A heavy ring must be set square and central on a tester's head plate before its own screws are tightened. Two pieces, one on each side, do this. Design that piece; 40 a year.

Datum: the ring's centre and the plate's floor. The ring has a flat at x 290, 20 high. Along the flat, a round tower through ring and plate keeps the ring central within 0.6 mm. Tapped holes in that flat, centred 12 up and 8 across, must stay free for a handling tool. The floor has M6 threads at x 355, y ±35, and ends at a rim at x 398. A pocket in the floor from x 325 to 385 and y 77 to 93 must stay open, and so must a larger one beyond x 302 and y −105.

The piece is pushed against the flat by hand and then fixed. It carries no working load.

To hold a flat square, the piece needs a long edge. To clear the pockets, it must be narrow behind that edge. The result is a T-shaped plate: 190 mm long against the ring, narrowing through rounded shoulders to 120 mm from about x 333 outward. It ends at x 385, 13 mm short of the rim.

It is 5 mm thick. The tool holes begin 8 mm above the floor, so they stay 3 mm clear. But the 13 mm head of an M8 cap screw in them reaches down to 5.5 mm, and would strike a 6 mm plate by 0.5 mm. At 5 mm the piece leaves 0.5 mm under such a head. Mild steel plate is enough, since the load is only a push by hand, and laser cutting gives the whole shape in one step.

Two M6 button screws fix it, 70 mm apart. Their 6.6 mm holes leave 0.3 mm of play all round, so the fitter can press the edge against the ring before tightening. With that play the pieces hold the ring where it lies, but do not find its place: alone they would let it sit 0.3 mm off centre and half a degree askew. So the fitter first sets both flats equally far from their rims, 108 mm, measured at both ends of each flat. Then the pieces are fixed, and the ring's own screws are tightened last. The outline is symmetrical, so the same piece turned half round serves the other side.

The part in build123d (millimetres):

```python
"""Dock locator. Its origin is on the plate's floor at the middle of the ring's flat, 290 from the ring's centre.

In the code x and y count from the ring's centre, and z from the machine's floor, 1040 below the plate's floor.
"""

import math
from functools import cache
from build123d import *

UP = (0, 0, 1)
RIGHT = (1, 0, 0)
BACK = (0, 1, 0)
CUT = Mode.SUBTRACT
CLEARANCE = {2.5: 2.9, 3: 3.4, 4: 4.5, 5: 5.5, 6: 6.6, 8: 9, 10: 11, 12: 13.5, 16: 17.5}
CAP_HEAD = {2.5: (4.5, 2), 3: (5.5, 2.5), 4: (7, 3), 5: (8.5, 4), 6: (10, 5), 8: (13, 6), 10: (16, 8), 12: (18, 10), 16: (24, 14)}  # across, key
CAP = "ISO4762"
BUTTON = "ISO7380"


def pm(half, centre=0):
    """Two places, half to each side of centre."""
    return centre - half, centre + half


def grid(xs, ys, zs):
    xs, ys, zs = (v if isinstance(v, tuple) else (v,) for v in (xs, ys, zs))
    return [(x, y, z) for x in xs for y in ys for z in zs]


def seat(at, out, along=None):
    """A place whose z axis points out of a face."""
    return Location(Plane(origin=at, x_dir=along, z_dir=out))


class Screws:
    """Like screws of one joint. grip is what they pass before the thread; seats are where their heads bear."""

    def __init__(self, m, length, grip, seats, kind):
        self.m, self.length, self.grip, self.seats, self.kind = m, length, grip, seats, kind

    @property
    def size(self):
        return f"{self.kind} M{self.m}x{self.length}"


def screws(m, length, grip, out, points, kind=CAP):
    return Screws(m, length, grip, [seat(p, out) for p in points], kind)


HEAD_FLOOR = 1040
RING_FLAT = 290
LOCATOR_SCREWS = screws(6, 16, 5, UP, grid(pm(355), pm(35), HEAD_FLOOR + 5), BUTTON)


def datum(x, y, z):
    """A piece dimensioned in the machine's coordinates, with its own origin at this point."""
    return Locations((-x, -y, -z))


def outline(points):
    """A face inside the corners (u, v) or (u, v, radius)."""
    runs = []
    for before, here, after in zip(points[-1:] + points[:-1], points, points[1:] + points[:1]):
        corner, radius = Vector(here[:2]), here[2] if len(here) > 2 else 0
        a, b = (Vector(before[:2]) - corner).normalized(), (Vector(after[:2]) - corner).normalized()
        half = math.radians(a.get_angle(b)) / 2
        leg = radius / math.tan(half)
        runs.append([corner + a * leg, corner + (a + b).normalized() * (radius / math.sin(half) - radius), corner + b * leg] if radius else [corner])
    edges = []
    for run, following in zip(runs, runs[1:] + runs[:1]):
        if len(run) == 3:
            edges.append(Edge.make_three_point_arc(*run))
        if (run[-1] - following[0]).length > 1e-6:
            edges.append(Edge.make_line(run[-1], following[0]))
    return Face(Wire(edges))


def prism(axis, span, points, mode=Mode.ADD):
    """Extrudes an outline over a span of an axis. Its corners are (y, z) for X, (x, z) for Y and (x, y) for Z."""
    plane, way = {"X": (Plane.YZ, RIGHT), "Y": (Plane.XZ, BACK), "Z": (Plane.XY, UP)}[axis]
    sketch = Pos(Vector(way) * min(span)) * (plane * outline(points))
    add(Solid.extrude(sketch, Vector(way) * abs(span[1] - span[0])), mode=mode)


def along_screws(joint, d, start, end):
    add([at * Pos(0, 0, -end) * Solid.make_cylinder(d / 2, end - start) for at in joint.seats], mode=CUT)


def clear(*joints, sink=0):
    """Clearance holes, counterbored over the heads if sink is given."""
    for joint in joints:
        along_screws(joint, CLEARANCE[joint.m], 0, joint.grip)
        if sink:
            along_screws(joint, CAP_HEAD[joint.m][0] + 1, -sink, 0)


@cache
def make_dock_locator():
    half = [(RING_FLAT, 95, 0), (RING_FLAT + 14, 95, 4), (RING_FLAT + 30, 60, 20), (385, 60, 5)]
    with BuildPart() as p, datum(RING_FLAT, 0, HEAD_FLOOR):
        prism("Z", (HEAD_FLOOR, HEAD_FLOOR + 5), half + [(x, -y, r) for x, y, r in half[::-1]])  # 0.5 under the head of an M8 cap screw in the ring's flat
        clear(LOCATOR_SCREWS)
    return p.part


result = make_dock_locator()
```
